A drone's arm folds 90° downwards, and this is the fixed half of the joint. The datum is where the joint face crosses the arm's axis, x outboard, z up, in mm. A 40 mm tube comes from inboard and stops at x = −16, with a peg hole in its top at x = −38. The moving half's tongue, 16 wide over its bush flanges, turns on a level 8 mm pin at (0, −32). The pin has a 12 mm collar on the +y side, and a spring presses the far flange onto the −y cheek with 3.1 kN. Folded, the tongue's heel stops against a face at z = −23. A latch hook 9 wide catches a 4 mm cross pin at (−7, 30.5). Leads in a 12 mm sleeve pass 5 below the axis. Lift is 190 N, 460 outboard. It works in spray; 1,800 a year.

Lift tries to raise the arm, so it shuts the faces above the pin and pulls the pin outboard: 190 × 460/55 = 1.6 kN, taking the sleeve's top as the pressed edge.

Sleeve, pinch rib, latch lugs and knuckle all show in one outline along the arm. At 1,800 a year that earns an extrusion die, in 6061-T6; milling then shortens the lugs and knuckle, and anodising protects them.

The fork is 30 mm wide, with a 16.2 mm gap set 0.1 mm toward the collar, so the play lies on that side and the braked flange meets its cheek. The collar's cheek is the weaker: beside its 12 mm bore it has (17 − 12) × 6.8 = 34 mm², so half the load gives 24 MPa. The gap's roof, 23 mm under the axis, is the folded stop.

The sleeve is 46 mm across and slit; two M3 screws pinch the tube and a third pegs it. A 26 mm hole with 1.5 mm chamfers spares the leads. The catch pin is pressed across a 9.3 mm slot.

The model, in FreeCAD:

```python
"""Hinge fork."""

import math
import FreeCAD as App
import Part
from FreeCAD import Vector

ARM_D = 40
SLIP = 0.1
LEAD_IN = 0.5
CLEAR = {3: 3.4, 4: 4.5, 5: 5.5}  # ISO 273 medium
HINGE_D, HINGE_L, HINGE_FLANGE, HINGE_LEAD_D, HINGE_LEAD_EDGE, HINGE_BLEND = 46, 62, 16, 26, 1.5, 6.5
PIVOT_Z, PIVOT_D, KNUCKLE_R, FORK_W, FORK_GAP, TONGUE_W = -32, 8, 8.5, 30, 16.2, 14
PAD_Z = -HINGE_D / 2
LUG_FOOT = PIVOT_Z - KNUCKLE_R
RELIEF_D = 8
HINGE_SEAT_D, PIVOT_BORE, DOWEL_BORE = ARM_D + SLIP / 2, PIVOT_D + 0.02, 3.98
BUSH_FLANGE_T = 1
PIN_COLLAR_D = 12
BRAKE_Y, COLLAR_BORE = TONGUE_W / 2 + BUSH_FLANGE_T, PIN_COLLAR_D + 0.02
GAP_Y = FORK_GAP / 2 - BRAKE_Y  # the gap's play lies on the collar's side
RIB_Y, RIB_H, PINCH_Y, PINCH_XS, PINCH_SEAT_Z, PINCH_SEAT_D = -31.5, 13, -26.5, (32, 53), 5, 6
SLIT_W, SLIT_SAW_D, SLIT_X, SLIT_Y = 1.5, 63, 43, -44
PEG_X = 38
LUG_W = 18
LUG_Z = 37
LUG_R = 4
CATCH_LUG_L = 12
LATCH_GAP = 9.3
LATCH_FLOOR = 24.5
LATCH_Z = 30.5
CATCH_X = -7
X_AXIS = Vector(1, 0, 0)
Y_AXIS = Vector(0, 1, 0)


def hinge_section(width, reach, angle, sleeve=False):
    """The outline across the tube of a web blended into the sleeve, turned by angle from +z; with the sleeve's round if asked."""
    r = HINGE_D / 2
    side = width / 2
    y = side + HINGE_BLEND
    center = Vector(0, y, math.sqrt((r + HINGE_BLEND) ** 2 - y ** 2))
    root = center * (r / (r + HINGE_BLEND))
    inward = Vector(0, -1, 0) - center * (1 / (r + HINGE_BLEND))
    inward.normalize()
    right = [root, center + inward * HINGE_BLEND, Vector(0, side, center.z), Vector(0, side, reach)]
    left = [Vector(0, -p.y, p.z) for p in right]
    if sleeve:
        back = Part.Arc(left[0], Vector(0, 0, -r), right[0])
    else:
        back = Part.LineSegment(left[0], right[0])
    outline = [
        Part.Arc(right[0], right[1], right[2]),
        Part.LineSegment(right[2], right[3]),
        Part.LineSegment(right[3], left[3]),
        Part.LineSegment(left[3], left[2]),
        Part.Arc(left[2], left[1], left[0]),
        back,
    ]
    wire = Part.Wire([c.toShape() for c in outline])
    wire.rotate(Vector(0, 0, 0), X_AXIS, angle)
    return Part.Face(wire)


def hinge_half(way, lug_length, dowel_x):
    """What both halves share; the tube lies toward way along x."""
    along = Vector(way, 0, 0)
    tube = hinge_section(RIB_H, -RIB_Y, 90, sleeve=True).extrude(along * HINGE_L)
    lugs = hinge_section(LUG_W, LUG_Z, 0).extrude(along * lug_length)
    lugs = lugs.makeFillet(LUG_R, [e for e in lugs.Edges if e.CenterOfMass.z > LUG_Z - 0.01 and e.BoundBox.XLength < 0.01])
    foot = hinge_section(FORK_W, -LUG_FOOT, 180).extrude(along * HINGE_FLANGE)
    half = tube.fuse(lugs).fuse(foot).removeSplitter()

    # the arm's seat and the lead's hole, with their chamfers
    lead_r, seat_r = HINGE_LEAD_D / 2, HINGE_SEAT_D / 2
    profile = [
        (0, 0),
        (0, lead_r + HINGE_LEAD_EDGE),
        (HINGE_LEAD_EDGE, lead_r),
        (HINGE_FLANGE - HINGE_LEAD_EDGE, lead_r),
        (HINGE_FLANGE, lead_r + HINGE_LEAD_EDGE),
        (HINGE_FLANGE, seat_r),
        (HINGE_L - LEAD_IN, seat_r),
        (HINGE_L, seat_r + LEAD_IN),
        (HINGE_L, 0),
        (0, 0),
    ]
    bore = Part.Face(Part.makePolygon([Vector(way * x, 0, r) for x, r in profile]))
    half = half.cut(bore.revolve(Vector(0, 0, 0), X_AXIS, 360))

    half = half.cut(Part.makeBox(2 * HINGE_L, LATCH_GAP, LUG_Z, Vector(-HINGE_L, -LATCH_GAP / 2, LATCH_FLOOR)))
    half = half.cut(Part.makeCylinder(DOWEL_BORE / 2, 2 * HINGE_L, Vector(dowel_x, -HINGE_L, LATCH_Z), Y_AXIS))
    relief_z = PIVOT_Z + KNUCKLE_R + RELIEF_D / 2
    half = half.cut(Part.makeCylinder(RELIEF_D / 2, 2 * HINGE_L, Vector(0, -HINGE_L, relief_z), Y_AXIS))

    saw = Part.makeCylinder(SLIT_SAW_D / 2, SLIT_W, Vector(way * SLIT_X, SLIT_Y, -SLIT_W / 2))
    slit_x = SLIT_X if way > 0 else -SLIT_X - HINGE_L
    slit = Part.makeBox(HINGE_L, SLIT_SAW_D, SLIT_W, Vector(slit_x, SLIT_Y - SLIT_SAW_D / 2, -SLIT_W / 2))
    half = half.cut(saw).cut(slit)

    for x in PINCH_XS:
        half = half.cut(Part.makeCylinder(3 / 2, HINGE_D, Vector(way * x, PINCH_Y, -HINGE_D)))  # M3
        half = half.cut(Part.makeCylinder(CLEAR[3] / 2, HINGE_D, Vector(way * x, PINCH_Y, 0)))
        half = half.cut(Part.makeCylinder(PINCH_SEAT_D / 2, HINGE_D, Vector(way * x, PINCH_Y, PINCH_SEAT_Z)))
    half = half.cut(Part.makeCylinder(3 / 2, HINGE_D, Vector(way * PEG_X, 0, 0)))  # M3
    return half.removeSplitter()


fork = hinge_half(-1, CATCH_LUG_L, CATCH_X)
fork = fork.fuse(Part.makeCylinder(KNUCKLE_R, FORK_W, Vector(0, -FORK_W / 2, PIVOT_Z), Y_AXIS)).removeSplitter()
fork = fork.cut(Part.makeCylinder(PIVOT_BORE / 2, 2 * FORK_W, Vector(0, -FORK_W, PIVOT_Z), Y_AXIS))
fork = fork.cut(Part.makeCylinder(COLLAR_BORE / 2, FORK_W, Vector(0, 0, PIVOT_Z), Y_AXIS))
fork = fork.cut(Part.makeBox(2 * HINGE_L, FORK_GAP, HINGE_D, Vector(-HINGE_L, GAP_Y - FORK_GAP / 2, PAD_Z - HINGE_D)))

result = fork.removeSplitter()
Part.show(result)
```
